- Body of a waterproof portable speaker; 50,000 a year; 1 m of water; 25 N on each handle pivot.
- Datum: centre of back, z forward, mm. Handle arms 121 apart.
- Front plate: 115.3 square, back at z 21.4. Its seal groove: 1.5 wide, 111.7 square, floor z 23.55; cord 2.2 high.
- Its 2.6 screws: (±49,±49), (±49.5,0), (0,-49.5), (0,45.5); seats z 20.1.
- Board, z 15.2: screws (28,44), (-16,39), (40,27); 2 mm hole (-38,37), 3x2 slot (40,42).
- Cell 34x51.5x10 at (-24,-29).
- Pivots: y 38, z 12.5, faces x ±59.4; M3 inserts 4x4; handle's ridges reach 0.3 in, stops at 0° and 56°.
- Top keys, z 13.5: 14 at x 36; 10 at 19.5 and 5.5; lamp 1.6 at -7.5; microphone 1.4 at -14.
- USB socket 8.94x3.16 at (-35.5,48), mouth z 7.7, sealing ring 0.8 thick round it; plug body 12.35x6.5. Flap 22x11x1.5 at (-33,47.5), its plug 20.6x9.6, tether 2.1 at x -25.
- Foot strip 90x5x2, rear bottom edge.

Everything mounts from the front or through the walls, so I make a tub in one piece, injection moulded in ABS. It is 118 mm square at the rim and 25 deep, with 1 degree of draft outside and in.

The floor is 2.4 mm. The side walls are 3.2, because their top edge has two jobs: a ledge at z 21.4 stops the front plate, and a tongue 0.7 wide rises to z 22 into the groove. That leaves the cord 1.55 mm, a squeeze of 29.5 %.

Screw bosses are cored down to the floor to limit sinking. Ribs of 1.4 mm tie the outer ones to the wall and form the cell's cradle.

Each pivot has a raised pad with crossing grooves for the ridge. Its insert hole is blind, with 1.3 mm of plastic behind, so water can't pass. Slides form the pivots and key holes.

The port steps down from the flap's recess to a 20 x 9 mouth, which the flap's plug seals, then to a 13.4 x 7.4 well that clears the plug body.

The part in FreeCAD (millimetres):

```python
"""Housing."""

import math

import FreeCAD as App
import Part
from FreeCAD import Vector

SIDE, DEPTH, CORNER = 118, 25, 13
BACK_ROUND, FRONT_ROUND = 2, 0.5
DRAFT, RIB_DRAFT = 1, 0.6
WALL, FLOOR, RIM, RIB = 3.2, 2.4, 1.2, 1.4
LEDGE_Z, TONGUE_Z, TONGUE_W = 21.4, 22, 0.7
PILOT_D = 2.1
BOSS_D = 5.2
CASE_CORNER, CASE_SIDE, CASE_BOSS_Z = 49, 49.5, 20.1
WALL_SCREWS = [(i * CASE_CORNER, j * CASE_CORNER) for i in (-1, 1) for j in (-1, 1)] + [(-CASE_SIDE, 0), (CASE_SIDE, 0), (0, -CASE_SIDE)]
TOP_SCREW = (0, 45.5)
CASE_SCREWS = WALL_SCREWS + [TOP_SCREW]
PIVOT_Y, PIVOT_Z = 38, DEPTH / 2
OPENING = 56
PAD_D = 15
PAD_X = 59.4
HUB_D = 16
HUB_GAP = 0.1
DETENTS, DETENT_H, DETENT_W, DETENT_FLANK = (0, OPENING), 0.3, 1.5, 35  # it clicks in when folded, overhead and as a stand
INSERT_D = 4
INSERT_HOLE = 5
INSERT_BOSS = 8
STRIP_L, STRIP_W, STRIP_T, STRIP_SUNK, STRIP_Z = 90, 5, 2, 1, 0.6
KEY_Z = 13.5
KEYS = [(36, 14), (19.5, 10), (5.5, 10)]
LAMP_X, LAMP_D, MIC_X, MIC_HOLE = -7.5, 1.6, -14, 1.4
FLAP_X, FLAP_Y, FLAP_W, FLAP_H, FLAP_R = -33, 47.5, 22, 11, 2.5
FLAP_T = 1.5
FLAP_GAP = 0.25
PORT_PAD = 5.2
MOUTH_W, MOUTH_H, MOUTH_R, MOUTH_Z = 20, 9, 1.5, 4  # the plug seals here, round both well and tether
TETHER_X = 8
TETHER_D = 2
WELL_W, WELL_H, WELL_R, WELL_WALL = 13.4, 7.4, 1.2, 1.5  # clears a USB-C plug body of 12.35 x 6.5
USB_AT, USB_W, USB_H, USB_L = (FLAP_X - 2.5, FLAP_Y + 0.5), 8.94, 3.16, 7.5  # USB-C receptacle
USB_SEAL_SEAT = 0.62
USB_LEAD_IN = 0.4
BOARD_T = 1.6
BOARD_Z = 15.2
BOARD_SCREWS = [(28, 44), (-16, 39), (40, 27)]
BOARD_PINS, PIN_D, POST_D = [(-38, 37), (40, 42)], 2, 3.2
CELL_AT = (-24, -29)
CELL_W = 34
CELL_L = 51.5
PROTECTION_L = 4.5
CRADLE_H, CRADLE_STEP, CRADLE_GAP = 8, 3.3, 0.5


def slope(degrees):
    return math.tan(math.radians(degrees))


def half_side(z):
    """From the middle to the drafted outside of a wall."""
    return SIDE / 2 - (DEPTH - z) * slope(DRAFT)


def rounded(w, h, r, centre):
    """A rectangle with round corners."""
    arcs = [
        Part.makeCircle(r, centre + Vector(i * (w / 2 - r), j * (h / 2 - r), 0), Vector(0, 0, 1), start, start + 90)
        for i, j, start in ((1, 1, 0), (-1, 1, 90), (-1, -1, 180), (1, -1, 270))
    ]
    edges = []
    for arc, following in zip(arcs, arcs[1:] + arcs[:1]):
        edges += [arc, Part.makeLine(arc.Vertexes[-1].Point, following.Vertexes[0].Point)]
    return Part.Wire(edges)


def outline(z, inset):
    """The body's section at z, so far inside its skin."""
    inset += SIDE / 2 - half_side(z)
    return rounded(SIDE - 2 * inset, SIDE - 2 * inset, CORNER - inset, Vector(0, 0, z))


def upright(wire, height):
    """A straight block on a flat wire."""
    return Part.Face(wire).extrude(Vector(0, 0, height))


def edges_at(shape, z):
    """The edges centred at height z."""
    return [e for e in shape.Edges if abs(e.CenterOfMass.z - z) < 0.01]


STRIP_SEAT = (
    App.Placement(Vector(0, STRIP_SUNK - half_side(STRIP_Z), STRIP_Z), App.Rotation(Vector(1, 0, 0), 90 + DRAFT))
    * App.Placement(Vector(0, STRIP_W / 2, 0), App.Rotation())
)


def ridge(height):
    """The section of a detent, from the pad's face at x = PAD_X inward."""
    run = 1 / slope(DETENT_FLANK)
    return [(PAD_X - deep, side * (DETENT_W / 2 - deep * run))
            for deep, side in ((-2 * HUB_GAP, -1), (-2 * HUB_GAP, 1), (height, 1), (height, -1))]


def rib(x, y, w, h, top, bottom=FLOOR):
    """A drafted block that measures w x h at its top."""
    spread = 2 * (top - bottom) * slope(RIB_DRAFT)
    block = Part.makeWedge(
        -(w + spread) / 2, bottom, -(h + spread) / 2, -h / 2, -w / 2,
        (w + spread) / 2, top, (h + spread) / 2, h / 2, w / 2,
    )
    return block.rotated(Vector(0, 0, 0), Vector(1, 0, 0), 90).translated(Vector(x, y, 0))


def housing_room():
    """The bare inside of the tub."""
    rim = Part.makeLoft([outline(LEDGE_Z, RIM), outline(DEPTH, RIM)], True, True)
    # the tongue keeps its size over its height
    tongue = upright(outline(TONGUE_Z, WALL - TONGUE_W), LEDGE_Z - TONGUE_Z)
    inside = Part.makeLoft([outline(FLOOR, WALL), outline(TONGUE_Z, WALL)], True, True)
    room = rim.cut(tongue).fuse(inside).removeSplitter()
    room = room.makeFillet(1, edges_at(room, FLOOR))
    return room.makeFillet(0.15, edges_at(room, TONGUE_Z))


mouth = BOARD_Z - USB_L
housing = Part.makeLoft([outline(0, 0), outline(DEPTH, 0)], True, True)
housing = housing.makeFillet(BACK_ROUND, edges_at(housing, 0))
housing = housing.makeFillet(FRONT_ROUND, edges_at(housing, DEPTH))
housing = housing.cut(housing_room())

# Bosses for baffle and board, the outer ones tied to the wall
for x, y in WALL_SCREWS:
    tie = 6.5 if x and y else 7.5
    housing = housing.fuse(
        rib(math.hypot(x, y) + tie / 2, 0, tie, RIB, CASE_BOSS_Z - 1, FLOOR - 0.5)
        .rotated(Vector(0, 0, 0), Vector(0, 0, 1), math.degrees(math.atan2(y, x)))
    )
for places, top in ((CASE_SCREWS, CASE_BOSS_Z), (BOARD_SCREWS, BOARD_Z)):
    for x, y in places:
        boss = Part.makeCone(BOSS_D / 2 + (top - 2) * slope(RIB_DRAFT), BOSS_D / 2, top - 2, Vector(x, y, 2))
        pilot = Part.makeCone(PILOT_D / 2 - (top - FLOOR) * slope(RIB_DRAFT), PILOT_D / 2, top - FLOOR, Vector(x, y, FLOOR))
        housing = housing.fuse(boss).cut(pilot)
# cross-shaped posts with pins that locate the board
for x, y in BOARD_PINS:
    post = rib(x, y, POST_D, RIB, BOARD_Z).fuse(rib(x, y, RIB, POST_D, BOARD_Z))
    pin = Part.makeCylinder(PIN_D / 2 - 0.05, BOARD_T, Vector(x, y, BOARD_Z))
    housing = housing.fuse(post).fuse(pin)

# Cradle of the cell: two sides, an end that leaves room for the leads, and a step at the pouch's shoulder
half, end = CELL_W / 2 + CRADLE_GAP + RIB / 2, CELL_AT[1] + CELL_L / 2 + CRADLE_GAP + RIB / 2
start = WALL - SIDE / 2 - RIB / 2  # in the bottom wall
sides = [(x, (start + end + RIB / 2) / 2, RIB, end + RIB / 2 - start, CRADLE_H) for x in (-half, half)]
for x, y, w, h, high in sides + [(-half / 3, end, 4 * half / 3, RIB, CRADLE_H), (0, end - PROTECTION_L, 2 * half, RIB, CRADLE_STEP)]:
    housing = housing.fuse(rib(CELL_AT[0] + x, y, w, h, FLOOR + high))

# Pivots: a pad with the grooves of the detents, and a blind hole for the insert
blind = PAD_X - INSERT_HOLE - 1.3
for side in (1, -1):
    housing = housing.fuse(rib(side * (blind + 1.5), PIVOT_Y, 3, INSERT_BOSS, PIVOT_Z + INSERT_BOSS / 2))
    face, inward = Vector(side * PAD_X, PIVOT_Y, PIVOT_Z), Vector(-side, 0, 0)
    housing = housing.fuse(Part.makeCylinder(PAD_D / 2, 1, face, inward))
    housing = housing.cut(Part.makeCylinder(INSERT_D / 2, INSERT_HOLE, face, inward))
    for angle in DETENTS:
        points = [Vector(side * x, y, -HUB_D / 2) for x, y in ridge(DETENT_H + HUB_GAP)]
        groove = upright(Part.makePolygon(points + points[:1]), HUB_D)
        groove = groove.rotated(Vector(0, 0, 0), Vector(1, 0, 0), angle)
        housing = housing.cut(groove.translated(Vector(0, PIVOT_Y, PIVOT_Z)))

# Charging port: the flap's recess, the mouth that its plug seals
housing = housing.fuse(
    upright(rounded(FLAP_W + 3, FLAP_H + 4.6, 1, Vector(FLAP_X, FLAP_Y + 0.8, FLOOR - 1)), FLAP_T + 0.5)
)
housing = housing.fuse(
    upright(
        rounded(MOUTH_W + 2 * WELL_WALL, MOUTH_H + 2 * WELL_WALL, MOUTH_R, Vector(FLAP_X, FLAP_Y, FLOOR)),
        PORT_PAD - FLOOR,
    )
)
well_top = mouth + WELL_WALL
foot = WELL_WALL + (well_top - FLOOR) * slope(RIB_DRAFT)  # the well's wall at the floor
housing = housing.fuse(
    Part.makeLoft(
        [
            rounded(WELL_W + 2 * wall, WELL_H + 2 * wall, WELL_R + wall, Vector(*USB_AT, z))
            for wall, z in ((foot, FLOOR), (WELL_WALL, well_top))
        ],
        True,
        True,
    )
)
housing = housing.cut(
    upright(
        rounded(FLAP_W + 2 * FLAP_GAP, FLAP_H + 2 * FLAP_GAP, FLAP_R + FLAP_GAP, Vector(FLAP_X, FLAP_Y, 0)),
        FLAP_T,
    )
)
housing = housing.cut(upright(rounded(MOUTH_W, MOUTH_H, MOUTH_R, Vector(FLAP_X, FLAP_Y, 0)), MOUTH_Z))
narrowing = (mouth - MOUTH_Z) * slope(RIB_DRAFT)
housing = housing.cut(
    Part.makeLoft(
        [
            rounded(WELL_W - 2 * inset, WELL_H - 2 * inset, WELL_R - inset, Vector(*USB_AT, z))
            for inset, z in ((0, MOUTH_Z), (narrowing, mouth))
        ],
        True,
        True,
    )
)
seat_r = USB_H / 2 + USB_SEAL_SEAT
seat_x = (USB_W - USB_H) / 2
seat = Part.Wire([
    Part.LineSegment(Vector(-seat_x, -seat_r, 0), Vector(seat_x, -seat_r, 0)).toShape(),
    Part.Arc(Vector(seat_x, -seat_r, 0), Vector(seat_x + seat_r, 0, 0), Vector(seat_x, seat_r, 0)).toShape(),
    Part.LineSegment(Vector(seat_x, seat_r, 0), Vector(-seat_x, seat_r, 0)).toShape(),
    Part.Arc(Vector(-seat_x, seat_r, 0), Vector(-seat_x - seat_r, 0, 0), Vector(-seat_x, -seat_r, 0)).toShape(),
])
housing = housing.cut(upright(seat, WELL_WALL).translated(Vector(*USB_AT, mouth))).removeSplitter()
lead_in = [
    e for e in edges_at(housing, well_top)
    if abs(e.CenterOfMass.x - USB_AT[0]) < WELL_W / 2 and abs(e.CenterOfMass.y - USB_AT[1]) < WELL_H / 2
]
housing = housing.makeChamfer(USB_LEAD_IN, lead_in)
tether = Vector(FLAP_X + TETHER_X, FLAP_Y, MOUTH_Z)
housing = housing.cut(Part.makeCylinder(TETHER_D / 2, PORT_PAD - MOUTH_Z, tether))
housing = housing.cut(Part.makeCone(TETHER_D / 2 + 0.4, TETHER_D / 2, 0.5, tether))

# Keys, lamp and microphone
for x, d in KEYS + [(LAMP_X, LAMP_D), (MIC_X, MIC_HOLE)]:
    housing = housing.cut(Part.makeCylinder(d / 2, WALL + 0.6, Vector(x, SIDE / 2, KEY_Z), Vector(0, -1, 0)))

# Rebate of the foot strip
w, h = STRIP_L + 0.8, STRIP_W + 2.2
short = w - 2 * h * slope(DRAFT)
rebate = upright(
    Part.makePolygon([
        Vector(-w / 2, -h / 2, 0),
        Vector(w / 2, -h / 2, 0),
        Vector(short / 2, h / 2, 0),
        Vector(-short / 2, h / 2, 0),
        Vector(-w / 2, -h / 2, 0),
    ]),
    STRIP_T,
)
rebate.Placement = STRIP_SEAT * App.Placement(Vector(0, -1, 0), App.Rotation())
housing = housing.cut(rebate)

result = housing.removeSplitter()
Part.show(result)
```
